Users plug a 24 V lead into this cover, which also encloses the valve's circuit board. A lamp on the board must be seen from outside. Depths count outward from the coil's side, heights from the board's middle.

- Plug: fits a shroud 6.9 x 4.4 mm outside and 4.6 x 2.1 mm inside, with its middle at -6.65 mm. Its lever lies on top and catches behind two hooks, 3 mm behind the mouth. A groove in the middle of its underside takes a key of 0.8 x 0.4 mm.
- Pins: two blades, 0.8 x 0.5 mm and 2.2 mm apart, ending 11 mm deep. Their shoulders, 1.8 mm wide, end at 5.1 mm and must be held against a pull.
- Board: 7.5 x 16.8 mm, its front at 4.2 mm.
- Holder behind it: 7.7 x 17.1 mm. Each side has barbs 0.4 mm high and 2 mm wide, from 1.6 to 2.8 mm deep, at -5.4 and 4.6 mm.
- 0 to 45 °C; 200,000 a year.

Clear polycarbonate lets the lamp show through without a window or light guide. It is also tough enough for the snap: each side wall must spread 0.35 mm to pass the holder's barbs, which then catch in four windows.

The hood is 10 x 19.4 mm with walls of 1.1 mm. Its front wall starts 5.2 mm deep, 0.1 mm beyond the pins' shoulders, so a hard pull on the plug is taken here after 0.1 mm of give, and not by the solder alone. The holes for the blades are 1.1 mm wide outside and widen inward, so they find the blades as the cover goes on.

The shroud is 6 mm long and ends 1.3 mm beyond the blades' tips, which protects them. A cheek 1.4 mm thick at each side forms a hook, about 1 mm high. The cheeks lie within the 6.9 mm width and leave 4.1 mm between them for the lever. A key in the floor refuses a reversed plug.

It is injection moulded, with two slides for the windows and the backs of the hooks.

The model, in FreeCAD:

```python
"""Connector cover. X is the depth; heights (Z) count from the underside of the valve's body, so the board's middle is at Z = 18.9."""

from math import radians, sin, tan

import FreeCAD as App
import Part
from FreeCAD import Vector

DRAFT = 0.6
EDGE = 0.4
SLOPE = tan(radians(DRAFT))
PILOT_W = 10
PILOT_Z = (0.7, 11.8)
CAN_TOP = 29
HOOD_L = 6.3
HOOD_Z = (9.2, 28.6)
HOOD_T = 1.1
BARB_Z = (13.5, 23.5)
BARB_X = 1.6
PLUG_Z, PLUG_W, PLUG_H, PLUG_L, PLUG_WALL = 12.25, 6.9, 4.4, 6, 1.15
CHEEK_W, CHEEK_Z, HOOK_X, RUNNER_X = 1.4, (9.6, 15.5), 9.3, 8  # a cheek at each side of the shroud: a hook above it, a runner below
PLUG_PITCH = 2.2


def rounded(corners):
    """A flat outline from (x, y, radius) corners."""
    points = [Vector(x, y, 0) for x, y, _ in corners]
    bends = []
    for i, (_, _, radius) in enumerate(corners):
        corner = points[i]
        back = (points[i - 1] - corner).normalize()
        ahead = (points[(i + 1) % len(points)] - corner).normalize()
        half = back.getAngle(ahead) / 2
        reach = radius / tan(half)
        middle = corner + (back + ahead).normalize() * (radius / sin(half) - radius)
        bends.append((corner + back * reach, middle, corner + ahead * reach))
    edges = []
    for i, (start, middle, end) in enumerate(bends):
        edges.append(Part.LineSegment(bends[i - 1][2], start).toShape())
        if corners[i][2] > 0:
            edges.append(Part.Arc(start, middle, end).toShape())
    return Part.Wire(edges)


def across(corners, x):
    """A rounded outline of (y, z, radius) corners, square to the X axis."""
    wire = rounded(corners)
    wire.Placement = App.Placement(Vector(x, 0, 0), App.Rotation(Vector(1, 1, 1), 120))
    return wire


def window(u0, u1, v0, v1, radius):
    return [(u0, v0, radius), (u1, v0, radius), (u1, v1, radius), (u0, v1, radius)]


def drafted_window(u0, u1, v0, v1, radius, length):
    """A window drawn out from x = 0, narrowing by the draft."""
    d = length * SLOPE
    near = across(window(u0, u1, v0, v1, radius), 0)
    far = across(window(u0 + d, u1 - d, v0 + d, v1 - d, radius - d), length)
    return Part.makeLoft([near, far], True, True)


def hood_room():
    half = PILOT_W / 2 - HOOD_T
    return drafted_window(-half, half, HOOD_Z[0] + HOOD_T, HOOD_Z[1] - HOOD_T, EDGE, HOOD_L - HOOD_T)


def plug_shroud():
    w, h, d = PLUG_W / 2, PLUG_H / 2, PLUG_L * SLOPE
    shroud = Part.makeWedge(-w, 0, -h, -h + d, -w + d, w, PLUG_L, h, h - d, w - d)
    shroud.Placement = App.Placement(Vector(HOOD_L, 0, PLUG_Z), App.Rotation(Vector(0, 0, 1), -90))
    return shroud


def shroud_cheeks():
    """The plug's lever lies between the two hooks, and its pawls catch behind them."""
    (low, top), tip = CHEEK_Z, HOOD_L + PLUG_L
    corners = [(RUNNER_X, low), (tip, low + 0.05), (tip, top - 0.1), (HOOK_X, top), (HOOK_X, PLUG_Z), (RUNNER_X, PLUG_Z)]
    outline = rounded([(x, z, 0.3) for x, z in corners])
    outline.Placement = App.Placement(Vector(0, -PLUG_W / 2, 0), App.Rotation(Vector(1, 0, 0), 90))
    cheek = Part.Face(outline).extrude(Vector(0, CHEEK_W, 0))

    # trim the outer side flush with the drafted shroud
    y, z = -PLUG_W / 2, low - 1
    waste = Part.makePolygon([
        Vector(HOOD_L, y, z),
        Vector(HOOD_L, y - 1, z),
        Vector(tip + 1, y - 1, z),
        Vector(tip + 1, y + (PLUG_L + 1) * SLOPE, z),
        Vector(HOOD_L, y, z),
    ])
    cheek = cheek.cut(Part.Face(waste).extrude(Vector(0, 0, top - low + 2)))
    return [cheek, cheek.mirror(Vector(0, 0, 0), Vector(0, 1, 0))]


def plug_room():
    def outline(x, grow):
        w = PLUG_W / 2 - PLUG_WALL + grow
        low = PLUG_Z - PLUG_H / 2 + PLUG_WALL
        top = PLUG_Z + PLUG_H / 2 - PLUG_WALL + grow
        key, key_top = 0.4 - grow, low + 0.4 - grow  # key against a reversed plug
        low -= grow
        radius = 0.2 + grow
        return across([
            (-w, low, radius),
            (-key, low, 0),
            (-key, key_top, 0),
            (key, key_top, 0),
            (key, low, 0),
            (w, low, radius),
            (w, top, radius),
            (-w, top, radius),
        ], x)

    return Part.makeLoft([outline(HOOD_L, 0), outline(HOOD_L + PLUG_L, PLUG_L * SLOPE)], True, True)


side = PILOT_W / 2
hood = drafted_window(-side, side, *HOOD_Z, 1.3, HOOD_L)
hood = hood.makeFillet(0.8, [e for e in hood.Edges if e.CenterOfMass.x > HOOD_L - 0.01])

# raised rim against the steel can round the coil
rim = Part.Face(across(window(-side - 0.1, side + 0.1, PILOT_Z[1], CAN_TOP, 1.4), 0)).extrude(Vector(0.8, 0, 0))
hood = hood.fuse(rim).removeSplitter()

# shroud of the plug
shroud = plug_shroud().fuse(shroud_cheeks()).removeSplitter()
hood = hood.fuse(shroud).removeSplitter()

hood = hood.cut(hood_room())
hood = hood.cut(plug_room())

# ways for the blades
for y in (-PLUG_PITCH / 2, PLUG_PITCH / 2):
    way = Part.makeCone(0.55, 0.55 + HOOD_T * tan(radians(5)), HOOD_T, Vector(HOOD_L, y, PLUG_Z), Vector(-1, 0, 0))
    hood = hood.cut(way)

for z in BARB_Z:
    hood = hood.cut(Part.makeBox(1.2, PILOT_W, 2.2, Vector(BARB_X, -side, z - 1.1)))

result = hood
Part.show(result)
```
